Four long bolts hold a servo motor's aluminium body together from front to back. At 3,000 motors a year that makes 12,000 bolts.

Measure from the head's seat. The head lies in a notch 8 mm wide and 4.5 deep and must not stand out of it; it is tightened from the front. Below the seat come 167.5 mm of aluminium with holes of 4.6 mm or more. Then follows an M4 thread in cast aluminium with 8.9 mm of full thread.

Each bolt must clamp with at least 1.5 kN at 20 °C, to keep three O-ring joints shut on an axis that moves at 5 g. At stall the body warms to 110 °C and grows more than steel does, and the bolt must stand that without yielding.

Heat sets the strength. Tightened to 1.5 Nm, the bolt pulls 1.5 / (0.2 × 0.004) = 1.9 kN. Over 90 K aluminium outgrows steel by 167.5 × 11×10⁻⁶ × 90 = 0.17 mm, which adds at most 2.0 kN. The total of 3.9 kN on the thread's 8.78 mm² is 444 MPa, under the 640 MPa of class 8.8.

M4 socket screws are not stocked this long, so the bolt is cold headed from 23MnB4, thread rolled and hardened. The shank is 3.55 mm, the pitch diameter, because rolling raises the thread from it. The slim shank also stretches more and so gains less force from heat.

The length of 175 mm puts 7.5 mm into the aluminium, and 16 mm of thread is rolled. The head is 7 mm across and 4 high, with a 3 mm hexagon, and sits 0.5 mm below the notch's edge. Hot, it presses on its seat with up to 178 MPa; settling there is to be tested.

The part in build123d (millimetres):

```python
"""Tie bolt. A socket head on a shank of the thread's pitch diameter; the thread is rolled up from it."""

from build123d import *

TIE_D = 4
TIE_L = 175
TIE_SHANK_D, TIE_ROLLED_L, TIE_SOCKET_DEPTH, TIE_POINT = 3.55, 16, 2.2, 0.3
CAP_HEADS = {2.5: (4.5, 2), 3: (5.5, 2.5), 4: (7, 3)}  # ISO 4762: head and key


def outline(points, plane=Plane.XY):
    """A polygon; a third number rounds that corner."""
    with BuildSketch(plane) as sketch:
        Polygon(*[p[:2] for p in points], align=None)
        for p in points:
            if len(p) == 3:
                fillet(sketch.vertices().sort_by_distance((*p[:2], 0))[0], p[2])
    return sketch.sketch


def section(points):
    """Half of a round piece, from (radius, z) corners."""
    return outline(points, Plane.XZ)


TIE_HEAD = [(TIE_SHANK_D / 2, -0.2), (TIE_SHANK_D / 2 + 0.2, 0), (CAP_HEADS[TIE_D][0] / 2, 0), (CAP_HEADS[TIE_D][0] / 2, TIE_D - 0.4), (CAP_HEADS[TIE_D][0] / 2 - 0.4, TIE_D), (0, TIE_D)]

with BuildPart() as part:
    tip = TIE_SHANK_D / 2 - TIE_POINT
    revolve(section([(0, -TIE_L), (tip, -TIE_L), (TIE_D / 2, TIE_D / 2 - tip - TIE_L), (TIE_D / 2, TIE_ROLLED_L - TIE_L), (TIE_SHANK_D / 2, TIE_ROLLED_L - TIE_L), *TIE_HEAD]))
    with BuildSketch(Plane.XY.offset(TIE_D)):
        RegularPolygon(CAP_HEADS[TIE_D][1] / 2, 6, major_radius=False)
    extrude(amount=-TIE_SOCKET_DEPTH, mode=Mode.SUBTRACT)

result = part.part
```
